A hand lever fires a portable air tank by turning its outlet valve a quarter turn. The worst pull is 150 N, 100 mm from the stem's axis. Datum: that axis, and the plane on which the lever sits.

The stem is 13.9 mm round with flats 8.5 mm apart, parallel to the lever's length. Its round shoulder ends 3.5 mm above the plane, and an M8 nut on a 15 mm washer must clamp the lever, not the shoulder. Below is a 22 mm boss, its face 0.5 mm under the plane.

A fixed rib 5 mm thick points upstream from the axis. Its end lies 12.5 to 16.5 mm out and rises 3 mm above the plane. It must stop the lever square across the pipe (shut) and along it toward the outlet (open). In the open position the valve's end lies 15 mm below the plane out to 39 mm, then a pipe 20 mm below; gloved fingers must fit between. A soft grip will cover the arm. It lives outdoors; 5,000 a year.

Stamping and bending suits a flat arm with stops at this volume. I use 4 mm S355 in its cold-forming grade, zinc plated. At 4 mm the lever stands 0.5 mm above the stem's shoulder, so the nut clamps it.

The arm is 18.5 mm wide and ends 124 mm out. A whole hand, some 90 mm wide, then centres near 80 mm; the worst pull, at 100 mm, comes from fingers near the end. Where the arm begins, the pull bends it edgewise with 150 × 82 / (4 × 18.5² / 6) = 54 MPa. A 45 degree crank lifts it 13 mm, leaving 28 mm over the valve's end before the grip is added.

Two stops share the rib. A flat ear meets one side when shut; the rib rises beside it, so it needs no bend. A tab bent 10 mm down behind the head meets the other side when open. Its tip is tapered, so that it bears at its root. The tab's 3.5 mm inside radius is above the 2 mm that this grade allows at 4 mm. Its bend begins 4.4 mm from the end of the stem's hole, under the usual two thicknesses, 8 mm, so the hole is pierced after bending.

The model, in FreeCAD:

```python
"""Discharge lever."""

from math import radians, sin, sqrt, tan

import FreeCAD as App
import Part
from FreeCAD import Vector

BREAK = 0.5  # the ear ends this far short of the rib's end
TAB_TAPER = 1
TAB_TAPER_LENGTH = 6
STEM_PLAY = 0.1
LEVER_PLAY = 0.3

lug_reach = 16.5
head_w, lever_w, lever_end = 23, 18.5, 124
crank_x, crank, crank_angle, bend_r = 18, 13, 45, 3.5
tab_x, tab_drop = 15, 10
lug, lever_t = 5, 4
stem_d, stem_flats = 14, 8.5


def rounded(up, corners):
    """A closed outline through corners (x, y, radius), the last of them sharp."""
    points = [Vector(x, 0, 0) + up * y for x, y, _ in corners]
    edges = []
    start = points[-1]
    for i, (_, _, radius) in enumerate(corners[:-1]):
        if not radius:
            edges.append(Part.LineSegment(start, points[i]).toShape())
            start = points[i]
            continue
        back = (points[i - 1] - points[i]).normalize()
        ahead = (points[i + 1] - points[i]).normalize()
        half = back.getAngle(ahead) / 2
        reach = radius / tan(half)
        a, b = points[i] + back * reach, points[i] + ahead * reach
        middle = points[i] + (back + ahead).normalize() * (radius / sin(half) - radius)
        edges.append(Part.LineSegment(start, a).toShape())
        edges.append(Part.Arc(a, middle, b).toShape())
        start = b
    edges.append(Part.LineSegment(start, points[-1]).toShape())
    return Part.Face(Part.Wire(edges))


def strip_corners():
    """The bent strip's side view as (x, z, radius); bend_r is the inside radius."""
    outer = bend_r + lever_t
    top_x = crank_x + crank / tan(radians(crank_angle))
    shift = lever_t / 2 * tan(radians(crank_angle / 2))
    return [(-tab_x, -tab_drop, 0), (-tab_x, 0, bend_r), (crank_x + shift, 0, outer), (top_x + shift, crank, bend_r),
            (lever_end + 1, crank, 0), (lever_end + 1, crank + lever_t, 0),
            (top_x - shift, crank + lever_t, outer), (crank_x - shift, lever_t, bend_r),
            (-tab_x - lever_t, lever_t, outer), (-tab_x - lever_t, -tab_drop, 0)]


def lever_corners(end, tab):
    """The lever's outline as (x, y, radius), from its stop tab at x = -tab to its round end."""
    head, arm, stop, r = head_w / 2, lever_w / 2, lug / 2, lever_t / 2
    grip_end = [(end, -arm, arm - 0.1), (end, arm, arm - 0.1)]
    # a bent tab meets the rib when open; a flat ear when shut
    ear = lug_reach - BREAK
    return [(-head, stop, r / 2), (-head, -head, head - 1), (stop, -head, r / 2), (stop, -ear, r / 2), (head, -ear, r), (head, -head, r),
            (crank_x - bend_r, -arm, r), *grip_end, (head + 4, arm, 2 * r), (head, head, 2 * r), (-tab, head, 0), (-tab, stop, 0)]


strip = rounded(Vector(0, 0, 1), strip_corners())
strip.translate(Vector(0, -head_w, 0))
strip = strip.extrude(Vector(0, 2 * head_w, 0))
outline = rounded(Vector(0, 1, 0), lever_corners(lever_end, tab_x + lever_t))
outline.translate(Vector(0, 0, -2 * crank))
outline = outline.extrude(Vector(0, 0, 4 * crank))
lever = strip.common(outline)

# hole for the stem's flats
hole_r = (stem_d - STEM_PLAY + LEVER_PLAY) / 2
flat_y = (stem_flats + LEVER_PLAY) / 2
flat_x = sqrt(hole_r**2 - flat_y**2)
a, b = Vector(-flat_x, -flat_y, 0), Vector(flat_x, -flat_y, 0)
c, d = Vector(flat_x, flat_y, 0), Vector(-flat_x, flat_y, 0)
hole = Part.Wire([
    Part.LineSegment(a, b).toShape(),
    Part.Arc(b, Vector(hole_r, 0, 0), c).toShape(),
    Part.LineSegment(c, d).toShape(),
    Part.Arc(d, Vector(-hole_r, 0, 0), a).toShape(),
])
lever = lever.cut(Part.Face(hole).extrude(Vector(0, 0, lever_t)))

# the tab tapers, so that it bears at its root
for y, inward in ((lug / 2, TAB_TAPER), (head_w / 2, -TAB_TAPER)):
    x = -tab_x - lever_t
    corner = Vector(x, y, -tab_drop)
    wedge = Part.makePolygon([corner, Vector(x, y + inward, -tab_drop), Vector(x, y, -tab_drop + TAB_TAPER_LENGTH), corner])
    lever = lever.cut(Part.Face(wedge).extrude(Vector(lever_t, 0, 0)))

result = lever.removeSplitter()
Part.show(result)
```
